If the controller of a robot arm fails, the shoulder joint must still stop 3° beyond its ±105° range. This part is the fixed half of that stop. It sits on the joint's flange, round a reducer body of 95 mm diameter and inside a cover of 56.5 mm inner radius. The flange has twelve M4 holes on a 104 mm circle, at 15° and every 30° from there.

The moving link's face is 34 mm above the flange. Its lug spans ±18.5° about the 90° direction at mid-travel, from radius 48 to 55.5 mm, and reaches down to 16 mm above the flange. A rubber pad, 2 mm thick, 7 mm wide and 8 mm high, goes on each stop face. Drive and arm weight together press with up to 310 N m. One per robot, 100 a year.

The lug must travel 108° each way, so the arc follows from subtraction: 180 − 108 − 18.5 − 2.2° for the pad leaves 51.3° to each side of the bottom. One ring segment gives both stop faces.

Its radii are 48 and 56 mm, which leaves 0.5 mm to the reducer and to the cover. The middle of that band is the 104 mm bolt circle, so four of the flange's own screws pass through it and no new holes are needed. At 25 mm high it overlaps the lug by 9 mm, enough for the 8 mm pads, and stays 9 mm below the link, which leaves room for screw heads.

At a 52 mm radius, 310 N m is 6 kN. On the pad's 7 × 8 mm that is 107 MPa, which 6061-T6 bears; the pad is crushed by a full hit. Friction under four M4 screws won't hold 6 kN, so they are loaded in shear, and pad and screws must then be replaced. I mill the segment from a block.

CAD program (build123d, mm):

```python
"""Stop sector 32."""

import math
from functools import cache
from typing import NamedTuple
from build123d import *

DRIVE_BOARD_POST = 8
READER_H = 1.5
READ_GAP = 0.8
RING_T = 1.8
HUB_LIP = (0.8, 1.2)
FLOAT = 0.3
CLIP_PLAY = 0.15
NOSE_FLAT = 1
PRESS = 0.01
PLATE_T = 2
PLATE_IN = 3
PLATE_OUT = 4
OVERRUN = 3
STOP_PAD = (7, 2, 8)


class DriveBoard(NamedTuple):
    """One size of drive board."""
    name: str
    d: float
    flat: float  # where it is cut back for the outer plug
    phases: tuple  # x and pitch of the plated holes for the motor's leads
    ties: int

    @property
    def phase_spots(self):
        return [(self.phases[0], k * self.phases[1]) for k in (1, 0, -1)]


LARGE_BOARD = DriveBoard("Large drive board", 75, 0, (31, 5), 2)


class Clip(NamedTuple):
    """A shaft circlip to DIN 471, and its groove."""
    d: int
    t: float
    groove: tuple  # diameter, width, and the collar between it and the shaft's end
    lug: float  # height of the lugs, across the ring
    back: float  # the ring's width opposite the gap
    hole: float  # for the pliers
    grams: float

    @property
    def room(self):
        """The radius that it needs to be spread."""
        return round(self.groove[0] / 2 + self.lug + 1.2, 1)

    @property
    def depth(self):
        """From the shaft's end to what it holds."""
        return self.groove[2] + self.t + CLIP_PLAY


CLIPS = {clip.d: clip for clip in (Clip(16, 1, (15.2, 1.1, 1.2), 3.7, 2.2, 1.7, 0.7), Clip(20, 1.2, (19, 1.3, 1.5), 4, 2.6, 2, 1.3),
                                   Clip(24, 1.2, (22.9, 1.3, 1.7), 4.4, 3, 2, 1.8), Clip(28, 1.5, (26.6, 1.6, 2.1), 4.7, 3.2, 2, 2.9))}


class Drive(NamedTuple):
    """One size of joint cartridge. Its output face is z = 0."""
    size: int
    ratio: int
    pitch_d: float
    length: float  # of the reducer
    body_d: float
    flange: tuple  # diameter, thickness, bolt circle, screws, thread, screw length
    output: tuple  # diameter, thickness, bolt circle, thread, screw length, pilot
    seat_t: float  # the motor housing's flange
    barrel_d: float
    motor: tuple  # outside, stack, length over the windings, air gap diameter, rotor bore, rim
    bearing: tuple
    shaft_bore: float
    tube: tuple
    brake: tuple  # diameter, length, bolt circle
    lead_r: float
    card: DriveBoard
    clip: Clip  # on the shaft's nose, in front of the wave generator
    tube_bearing: tuple
    own_screws: tuple  # the three M3 that hold the cartridge together: their angle to each side of the first, and their length

    @property
    def joint_face(self):
        """The motor housing's front."""
        return -self.length - PLATE_T

    @property
    def seat(self):
        return self.joint_face - self.seat_t

    @property
    def own_heads(self):
        return self.seat + 0.5 + self.own_screws[1]

    @property
    def stack_top(self):
        return -self.length - PLATE_IN - 1 - (self.motor[2] - self.motor[1]) / 2

    @property
    def floor(self):
        return -self.length - PLATE_IN - 2 - self.motor[2]

    @property
    def back(self):
        return self.floor - self.bearing[2]

    @property
    def brake_back(self):
        return self.back - self.brake[1]

    @property
    def board(self):
        return self.brake_back - DRIVE_BOARD_POST

    @property
    def track(self):
        """The face of both encoder rings."""
        return self.board + READER_H + READ_GAP

    @property
    def hub_back(self):
        return self.track + RING_T + 2 * FLOAT

    @property
    def tube_bearing_z(self):
        return self.hub_back + HUB_LIP[1]

    @property
    def shaft_end(self):
        return self.tube_bearing_z + self.tube_bearing[2] + FLOAT

    @property
    def tube_end(self):
        return self.track + READ_GAP

    @property
    def journal_d(self):
        return self.tube_bearing[0] - PRESS

    @property
    def plate_d(self):
        return self.motor[0] + 2

    @property
    def seat_d(self):
        return self.bearing[0] + PRESS

    @property
    def nose_d(self):
        return self.clip.d + PRESS

    @property
    def nose_flat(self):
        return self.clip.d / 2 - NOSE_FLAT

    @property
    def stub_d(self):
        return self.bearing[0] - 0.5

    @property
    def flat(self):
        return self.stub_d / 2 - 0.6

    @property
    def wave(self):
        """Front and back of the wave generator."""
        return PLATE_OUT + self.bearing[2] + 3 - self.length, PLATE_OUT + 0.5 - self.length

    @property
    def grip(self):
        """The thickness that the output screws pass through."""
        return {6: 12, 5: 9, 3: 7}[self.output[3]]


class Stop(NamedTuple):
    """The end stops of a pitch axis: a lug on the link meets the padded ends of a sector on the reducer's flange."""
    drive: Drive
    swing: float  # the axis's range, each way
    height: float
    lug: tuple  # half angle, height, outer radius
    screw_l: int  # of the flange screws that also hold the sector
    lug_fixing: tuple = (0, 0, 0)  # screws, degrees between them, their length

    @property
    def lug_screws(self):
        count, pitch, _ = self.lug_fixing
        return on_circle(self.radii[0] + self.lug[2], [90 + (k - (count - 1) / 2) * pitch for k in range(count)])

    @property
    def half(self):
        return 180 - self.swing - OVERRUN - self.lug[0] - round(math.degrees(2 * STOP_PAD[1] / self.drive.flange[2]), 1)

    @property
    def radii(self):
        return self.drive.body_d / 2 + 0.5, self.drive.flange[2] - self.drive.body_d / 2 - 0.5

    @property
    def screws(self):
        return [p for p in flange_spots(self.drive) if abs(math.degrees(math.atan2(p[1], p[0])) % 360 - 270) < self.half]


LARGE = Drive(32, 120, 81, 46, 95, (114, 12, 104, 12, 4, 30), (88, 11, 76, 6, 20, 40), 5, 93, (85, 23, 34, 63, 51, 2.2), (30, 42, 7), 22.5, (21, 18), (78, 16, 68), 35, LARGE_BOARD,
              CLIPS[28], (20, 27, 4), (120, 12))
SHOULDER_STOP = Stop(LARGE, 105, 25, (18.5, 18, 55.5), 55, (4, 9, 25))
CLEAR = {2.5: 2.7, 3: 3.4, 4: 4.5, 5: 5.5, 6: 6.6, 8: 9, 10: 11}
HANGING = (Align.CENTER, Align.CENTER, Align.MAX)


def outline(points, plane=Plane.XY):
    """A closed sketch through (x, y) or (x, y, r): r rounds that corner, and a negative r chamfers it."""
    spots, corners = [Vector(p[0], p[1]) for p in points], []
    for k, here in enumerate(spots):
        r = points[k][2] if len(points[k]) > 2 else 0
        back, on = (spots[k - 1] - here).normalized(), (spots[(k + 1) % len(spots)] - here).normalized()
        half = math.radians(back.get_angle(on)) / 2
        cut = r / math.tan(half) if r > 0 else -r
        crown = here + (back + on).normalized() * (r / math.sin(half) - r) if r > 0 else None
        corners.append((here + back * cut, crown, here + on * cut))
    edges = []
    for (start, crown, end), following in zip(corners, corners[1:] + corners[:1]):
        if crown is not None:
            edges.append(Edge.make_three_point_arc(start, crown, end))
        elif (end - start).length > 1e-6:
            edges.append(Edge.make_line(start, end))
        if (following[0] - end).length > 1e-6:
            edges.append(Edge.make_line(end, following[0]))
    face = Face(Wire(edges))
    return plane * (face if face.normal_at().Z > 0 else -face)


def on_circle(d, angles):
    return [(d / 2 * math.cos(math.radians(a)), d / 2 * math.sin(math.radians(a))) for a in angles]


def holes(points, d, depth=None, at=Location()):
    """Holes into the face at that place: right through, or so deep."""
    with Locations(*(at * Pos(*p) for p in points)):
        Cylinder(d / 2, depth, align=HANGING, mode=Mode.SUBTRACT) if depth else Hole(d / 2)


def flange_spots(s):
    return on_circle(s.flange[2], [(k + 0.5) * 360 / s.flange[3] for k in range(s.flange[3])])


def ring_piece(inner, outer, angle, half):
    with BuildSketch() as piece:
        Circle(outer)
        Circle(inner, mode=Mode.SUBTRACT)
        add(outline([(0, 0), *on_circle(4 * outer, [angle + k * half for k in (-1, 0, 1)])]), mode=Mode.INTERSECT)
    return piece.sketch


def stop_sector(stop):
    return ring_piece(*stop.radii, 270, stop.half)


@cache
def make_stop_sector(stop):
    with BuildPart() as sector:
        extrude(stop_sector(stop), stop.height)
        holes(stop.screws, CLEAR[stop.drive.flange[4]])
    return sector.part


result = make_stop_sector(SHOULDER_STOP)
```
